Please design the plain bearing for a rocking axle on a port vehicle. A steel pin of 119.75 mm diameter is held in a fixed yoke. The axle's housing swings on it by 3° either way, slowly, all day long. There is a bearing at each end of the housing.

The housing has a 140 mm bore, and its end face stands 9.5 mm from the yoke. Each bearing carries 213 kN downward, and 372 kN when a container lands hard. Driving and braking push along the pin: in a laden stop one bearing presses against the yoke with about 130 kN. Grease comes out of a hole in the top of the pin, 25 mm inside the housing's end face. Salt water is about. We use 160 a year.

Small, slow swings under high load never build an oil film, so I want a greased bronze that tolerates pressure and salt. Phosphor bronze suits, turned from hollow bar.

The body is 80 mm long, and with the flange the bore bears over 88 mm. Without grooves, 213 kN over 120 × 88 mm would be 20 MPa, and a hard landing would make 35. The grease hole opens well inside that length.

A plain bore won't do: the hole opens at the top, the load lies at the bottom, and a swing of 3° moves the surface only 3 mm. The grease would leave by the ends and the loaded half would run dry. So the bore has a ring groove 6 mm wide and 3 mm deep, 33 mm from the flange's outer face, in line with the hole. Fifteen axial grooves, 2 mm wide and 2 mm deep, are milled across it, 7.5° apart about the bottom and ending 10 mm short of both ends. The ring is the deeper, as it feeds them all. The bronze between two of them is then 5.9 mm wide, and a full swing from side to side moves 6.3 mm, so each groove spreads its grease as far as the next. The bush must be pressed in with these grooves downward. That leaves about 8,300 mm² under load: 26 MPa, and 45 in a hard landing, which the bronze still bears.

The push along the pin needs a face of its own, so the bush has a flange, 170 mm across and 8 mm thick. It fills the gap to the yoke but for 1.5 mm. 130 kN over the 10,700 mm² between its chamfers is 12 MPa.

The outside is 140.09 mm, a press fit in the 140 mm housing. Pressing it in closes the bore by about as much, so I turn the bore to 120.00 and expect 0.16 mm of play on the pin for the grease. Chamfers at the ends start it straight.

The part in build123d (millimetres):

```python
"""Rocker bush. z = 0 is the flange's outer face, toward the yoke; the housing's end face lies at z = 8."""

import math
from functools import cache
from build123d import *

PIVOT_D = 120
BUSH_OD = 140
BUSH_LENGTH = 80
BUSH_PRESS = 0.09
BUSH_FLANGE = (170, 8)
GREASE_RING = (6, 3, 33)  # width, depth, and its middle's height: in line with the pin's grease hole
GREASE_GROOVE = (2, 2, 10)  # width, depth, and how far it ends short of both ends
GREASE_GROOVE_TURNS = [7.5 * k for k in range(-7, 8)]  # about +x, which is pressed in downward, under the load
CENTRE_DEPTH = 5


def outline(*corners, mode=Mode.ADD):
    """A polygon in the open sketch; a corner (u, v, r) is rounded."""
    face = Face(Wire.make_polygon([c[:2] for c in corners]))
    for u, v, radius in (c for c in corners if len(c) > 2):
        face = face.fillet_2d(radius, [face.vertices().sort_by_distance((u, v, 0))[0]])
    add(face if face.normal_at().Z > 0 else -face, mode=mode)


def stepped(start, *steps, bevel=1):
    """The outside of a shaft as (radius, z), from (diameter, end) steps; both ends have a lead-in."""
    points, z = [], start
    for d, end in steps:
        points += [(d / 2, z), (d / 2, end)]
        z = end
    (r0, z0), (r1, z1) = points[0], points[-1]
    return [(r0 - bevel, z0), (r0, z0 + bevel), *points[1:-1], (r1, z1 - bevel), (r1 - bevel, z1)]


def turned(outside, bore=0, bevel=0.5, centres=0):
    """The half section of a turned piece, in the open sketch; centres: 1 for a centre hole below, 2 for one at each end."""
    z0, z1, r, mouth = outside[0][1], outside[-1][1], bore / 2, CENTRE_DEPTH * math.tan(math.radians(30))
    axis = [*([(mouth, z1), (0, z1 - CENTRE_DEPTH)] if centres > 1 else [(0, z1)]), *([(0, z0 + CENTRE_DEPTH), (mouth, z0)] if centres else [(0, z0)])]
    outline(*outside, *([(r + bevel, z1), (r, z1 - bevel), (r, z0 + bevel), (r + bevel, z0)] if bore else axis))


BUSH = stepped(0, (BUSH_FLANGE[0], BUSH_FLANGE[1]), (BUSH_OD + BUSH_PRESS, BUSH_FLANGE[1] + BUSH_LENGTH))
BUSH_BORE = PIVOT_D  # pressing it in closes the bore, and leaves 0.16 of play for the grease


@cache
def make_rocker_bush():
    (ring_w, ring_depth, ring_z), (width, depth, short) = GREASE_RING, GREASE_GROOVE
    r, length = BUSH_BORE / 2, BUSH[-1][1]
    low, high = ring_z - ring_w / 2, ring_z + ring_w / 2
    with BuildPart() as bush:
        with BuildSketch(Plane.XZ):
            turned(BUSH, BUSH_BORE)
            outline((r - 1, low), (r + ring_depth, low), (r + ring_depth, high), (r - 1, high), mode=Mode.SUBTRACT)
        revolve()
        with BuildSketch(*(Plane(Rot(0, 0, turn) * Pos(r - 1, 0, length / 2) * Rot(0, 90, 0)) for turn in GREASE_GROOVE_TURNS)):
            SlotOverall(length - 2 * short, width)
        extrude(amount=depth + 1, mode=Mode.SUBTRACT)
    return bush.part


result = make_rocker_bush()
```
